- Job: close one half of the sloping shoulder between a robot's round base and its narrower tower, and hold a side light. Two equal pieces make the ring; 2,000 a year.
- Datum: tower axis, heights from the floor, angles from the front.
- Inside: a plate with its top at 342 and rim at radius 197. It has M4 threads on radius 181 at 15°, 57°, 123° and 165°.
- Below: the base shell's edge, radius 229.5 at height 326.
- Above: a neck ring, radius 193 to 196, stands on the cover at 345.
- Lamp: an adhesive LED strip, 10 mm high, at radius 206, height 316 to 326, reaching 149 mm to front and back.
- In front of it: a glued lens, height 310 to 333, reaching 174 mm each way, with a thin flange 3 mm higher behind the cover.
- Visible surface; knocks from hands and bags.

Knocks and a visible face point to PC-ABS, moulded with 3 mm walls. The piece draws straight upward, and its gate sits on the flat top, where the neck hides it.

The skin starts 0.5 mm above the base shell and slopes in to a flat rim at 345. That rim lies on the plate and passes the neck's weight straight down. Four tabs, 22 × 14 mm, take the screws from above. The outer two lie 350 mm apart, so the holes are 4.8 mm instead of 4.5 to take up shrinkage.

Along the side the skin ends at 333 to leave the lens its opening. A curved rib, 2 mm thick at its root, hangs behind it down to 314 and gives the LED strip a full-height backing. Each half stops 0.3 mm short of the middle, which leaves a 0.6 mm seam. Everything is symmetrical front to back, so one mould makes both halves.

The part in build123d (millimetres):

```python
"""Shoulder cover."""

import math
from build123d import *

CUT, KEEP = Mode.SUBTRACT, Mode.INTERSECT
UP = (0, 0, 1)
BACK = (0, 1, 0)
RIGHT = (1, 0, 0)


def polar(r, angle):
    """A place in plan; the angle runs from the front toward +x."""
    return r * math.sin(math.radians(angle)), -r * math.cos(math.radians(angle))


def slope(angle):
    return math.tan(math.radians(angle))


WALL = 3
SEAM = 0.6
FAR = 300
M4_WIDE = 4.8
COVER_LINE = ((229.2, 326.5), (221.8, 340, 5), (198, 345), (190, 345))
LENS_Z, LENS_HALF = (310, 333), 174
STRIP_R, STRIP_Z, STRIP_HALF = 206, (316, 326), 150
FLOOR_Z = 338
FLOOR_T = 4
FLOOR_TOP = FLOOR_Z + FLOOR_T
COVER_TABS = [polar(181, a) for a in (15, 57, 123, 165)]


def facing(at, way, x_dir=None):
    """A plane at a place, with its normal along a way."""
    return Plane(origin=at, z_dir=way, x_dir=x_dir or (BACK if abs(tuple(way)[0]) > 0.9 else RIGHT))


def level(z):
    return Plane.XY.offset(z)


def outline(points, plane=Plane.XY):
    """A closed sketch through points; a third number rounds that corner."""
    corners = []
    for k, point in enumerate(points):
        p = Vector(*point[:2])
        if len(point) < 3 or point[2] <= 0:
            corners.append([p])
            continue
        a, b = ((Vector(*q[:2]) - p).normalized() for q in (points[k - 1], points[(k + 1) % len(points)]))
        half = math.acos(a.dot(b)) / 2
        reach = point[2] / math.tan(half)
        corners.append([p + a * reach, p + (a + b).normalized() * (point[2] / math.sin(half) - point[2]), p + b * reach])
    edges = []
    for corner, following in zip(corners, corners[1:] + corners[:1]):
        if len(corner) == 3:
            edges.append(Edge.make_three_point_arc(*corner))
        edges.append(Edge.make_line(corner[-1], following[0]))
    return plane * Face(Wire(edges))


def rounded(w, h, r, plane=Plane.XY, at=(0, 0)):
    return outline([(at[0] + i * w / 2, at[1] + j * h / 2, r) for i, j in ((-1, -1), (1, -1), (1, 1), (-1, 1))], plane)


def inset(line, by, level_ends=False):
    """The line moved to its left; with level_ends, an end steeper than 30° keeps its height."""
    points = [Vector(*p[:2]) for p in line]
    ways = [(b - a).normalized() for a, b in zip(points, points[1:])]
    moved = []
    for k, p in enumerate(points):
        a, b = ways[max(k - 1, 0)], ways[min(k, len(ways) - 1)]
        q = p + Vector(-a.Y - b.Y, a.X + b.X) * (by / (1 + a.dot(b)))
        if level_ends and k in (0, len(ways)) and abs(a.Y) > 0.5:
            q += a * ((p.Y - q.Y) / a.Y)
        moved.append((q.X, q.Y, line[k][2] - by * math.copysign(1, a.cross(b).Z)) if len(line[k]) > 2 else (q.X, q.Y))
    return moved


def spin(points, mode=Mode.ADD):
    """Revolves a section of (radius, height) about z."""
    revolve(outline(points, Plane.XZ), Axis.Z, mode=mode)


def spin_wall(line, wall=WALL):
    spin([*line, *inset(line, wall, True)[::-1]])


def rib_ring(r, width, root, tip):
    """A round rib with draft; width is at its root."""
    thin = width / 2 - abs(tip - root) * slope(0.6)
    spin([(r - width / 2, root), (r + width / 2, root), (r + thin, tip), (r - thin, tip)])


def block(xs, ys, zs, mode=Mode.ADD):
    """A box between limits; a single number stands for that much to each side."""
    spans = [sorted(s) if isinstance(s, (tuple, list)) else (-s, s) for s in (xs, ys, zs)]
    with Locations(tuple((a + b) / 2 for a, b in spans)):
        Box(*(b - a for a, b in spans), mode=mode)


def pins(places, d, plane, length, taper=0, mode=Mode.ADD):
    """Round bosses from a plane; they narrow by the taper on their way."""
    with BuildSketch(plane, mode=Mode.PRIVATE) as circles:
        with Locations(*places):
            Circle(d / 2)
    if not taper:
        extrude(circles.sketch, length, dir=plane.z_dir, mode=mode)
        return
    way = plane.z_dir * math.copysign(1, length)
    add([Solid.make_cone(d / 2, d / 2 - abs(length) * slope(taper), abs(length), Plane(f.center(), z_dir=way)) for f in circles.sketch.faces()], mode=mode)


def holes(places, d, plane, depth, taper=0):
    pins(places, d, plane, depth, taper, CUT)


def lens_notch():
    with BuildPart() as part:
        spin([(0, LENS_Z[0] - 64), (239, LENS_Z[0]), (FAR, LENS_Z[0]), (FAR, LENS_Z[1]), (0, LENS_Z[1])])
        block(FAR, LENS_HALF, (LENS_Z[0] - 5, LENS_Z[1]), KEEP)
    return part.part


with BuildPart() as carrier:
    rib_ring(STRIP_R - 0.8, 2, 341.5, STRIP_Z[0] - 2)
    block(FAR, STRIP_HALF, (0, 400), KEEP)
with BuildPart() as part:
    spin_wall(COVER_LINE)
    add(lens_notch(), mode=CUT)
    add(carrier.part)
    block((SEAM / 2, FAR), FAR, (0, 400), KEEP)
    for x, y in COVER_TABS:
        extrude(rounded(22, 14, 3, facing((x, y, FLOOR_TOP), UP, (x, y, 0)), (4, 0)), WALL)
    holes(COVER_TABS, M4_WIDE, level(FLOOR_TOP), WALL)

result = part.part
```
